When a robot vacuum's fan stops, dust must not fall back out of the bin's mouth. The mouth is a slot 120 mm wide and 16 mm high in an upright wall, which is flat inside for 15 mm above it. While the fan runs, with some 1,000 Pa behind it, the way has to be open to fluff and crumbs. Inside, a filter basket hangs 10 mm behind the wall and ends 20 mm above the mouth's lower edge. The part works in dust and some damp, moves once at every start and stop, and is needed 100,000 times a year.

Gravity can close the mouth and the air can open it, so a hanging sheet is enough, with no hinge or spring. I cut it from 0.5 mm nitrile rubber with a die.

It is 124 × 22 mm, which laps the mouth by 2 mm at both sides and at the bottom. The top 3 mm are glued to the wall, starting 1 mm above the mouth, and the 19 mm below that swing inward.

The free part weighs about 1.5 g. Spread over its area that is only 6 Pa, and bending the thin rubber adds some tens of pascals, so the fan lifts it easily. Swung up by 70°, it still passes about 6 mm below the filter basket.

The part in CadQuery (millimetres):

```python
"""Mouth flap. It hangs by its upper edge behind the mouth, and keeps the dust in when the fan stops.

It is drawn lying flat: y is the height above the floor on which the robot stands, with the mouth's lower edge at y = 22, and z is the thickness.
"""

import cadquery as cq

MOUTH_X, MOUTH_Z = 60, (22, 38)
FLAP_T = 0.5
FLAP_ROOT = 39

y0, y1 = MOUTH_Z[0] - 2, FLAP_ROOT + 3

result = (
    cq.Workplane("XY", origin=(0, (y0 + y1) / 2, 0))
    .rect(2 * (MOUTH_X + 2), y1 - y0)
    .extrude(FLAP_T)
    .edges("|Z")
    .fillet(1)
)
```
